A laboratory hotplate stirrer needs a working surface that covers its flat heater and carries the vessel. Measure from the centre of the heater's upper face.

- The heater, 173.5 mm square, bears on the underside and brings the working face to 450 °C. Cold splashes must not crack it.
- Vessels are up to 150 mm across; the load is 180 N.
- A turning magnet, 13.5 mm below the datum, drives a bar in the vessel. Magnet and working face may be 20 mm apart at most.
- Drips must fall outside a tray 184 mm square, whose rim ends 15.5 mm below the datum. Nothing may reach 24 mm below.
- Spring strips on two opposite sides draw the part down with about 250 N in all. They press on 35° slopes that start 97.1 mm out and 4 mm below the datum.
- The surface is white and withstands acid, alkali and solvents.
- 20,000 a year.

White, heat-proof and open to a magnetic field: that points to ceramic. I choose C410, pressed, fired and glazed, in the form of an upturned tray.

It is 4 mm thick over the heater, which puts the face 13.5 + 4 = 17.5 mm from the magnet. The heater backs it, so the vessel's load presses on the ceramic with little bending. After the 7 mm edge radius, 174 mm of flat remains for the 150 mm vessel.

The skirt overlaps the tray's rim by 7 mm and clears it by 1.6 mm. Firing scatter of 1% moves each side by about 1 mm. Sloping ledges take the two springs without holes in brittle material; with a ledge on each side, the top fits any way round.

Both 450 °C and cold splashes are missed for now: the cooler skirt may crack, and a chilled skin sees 70,000 × 2.5e-6 × 430 / 0.75 = 100 MPa, against roughly 60 MPa of strength. A glass-ceramic of much lower expansion is needed before release.

CAD program (CadQuery, mm):

```python
"""Top. The heater's upper face, the brief's datum, is at z = 101.05, centred on x = y = 0; z points up."""

from math import cos, radians, sin, tan
import cadquery as cq

TOP_Z, SKIRT_Z, TOP_W, TOP_R, FLARE, TOP_EDGE_R, TOP_T = 105, 78.5, 199, 20, 15, 7, 4
LEDGE_L, LEDGE_FOOT, LEDGE_Z, LEDGE_LEAN, LEDGE_SLOPE = 121, 100, 97, 9, 35
MICA_T = 0.5
FOIL_Z = 100.5
FOIL_T = 0.05
slant = lambda angle: tan(radians(angle))
LEDGE_X = LEDGE_FOOT - (LEDGE_Z - SKIRT_Z) * slant(LEDGE_LEAN)
up_ledge = lambda length: (LEDGE_X - length * cos(radians(LEDGE_SLOPE)), LEDGE_Z + length * sin(radians(LEDGE_SLOPE)))

top = (
    cq.Workplane("XY", origin=(0, 0, SKIRT_Z))
    .placeSketch(cq.Sketch().rect(TOP_W, TOP_W).vertices().fillet(TOP_R))
    .extrude(TOP_Z - SKIRT_Z, taper=FLARE)
    .faces(">Z").edges().fillet(TOP_EDGE_R)
    .faces("<Z").edges().fillet(1.2)
)

side = [(LEDGE_FOOT, SKIRT_Z), up_ledge(0), up_ledge(6)]
other_side = [(-x, z) for x, z in reversed(side)]
ledge = (
    cq.Workplane("XZ")
    .polyline([*side, (0, LEDGE_Z), *other_side])
    .close()
    .extrude(LEDGE_L / 2, both=True)
    .edges("|Y")
    .filter(lambda e: abs(e.Center().x) > LEDGE_X - 1)
    .fillet(1.2)
)
top = top.union(ledge).union(ledge.rotate((0, 0, 0), (0, 0, 1), 90))

hollow = (
    cq.Workplane("XY", origin=(0, 0, SKIRT_Z))
    .placeSketch(cq.Sketch().rect(TOP_W - 2 * TOP_T, TOP_W - 2 * TOP_T).vertices().fillet(TOP_R - TOP_T))
    .extrude(FOIL_Z + FOIL_T + MICA_T - SKIRT_Z, taper=FLARE)
    .faces(">Z").edges().fillet(TOP_EDGE_R - TOP_T)
)

result = top.cut(hollow)
```
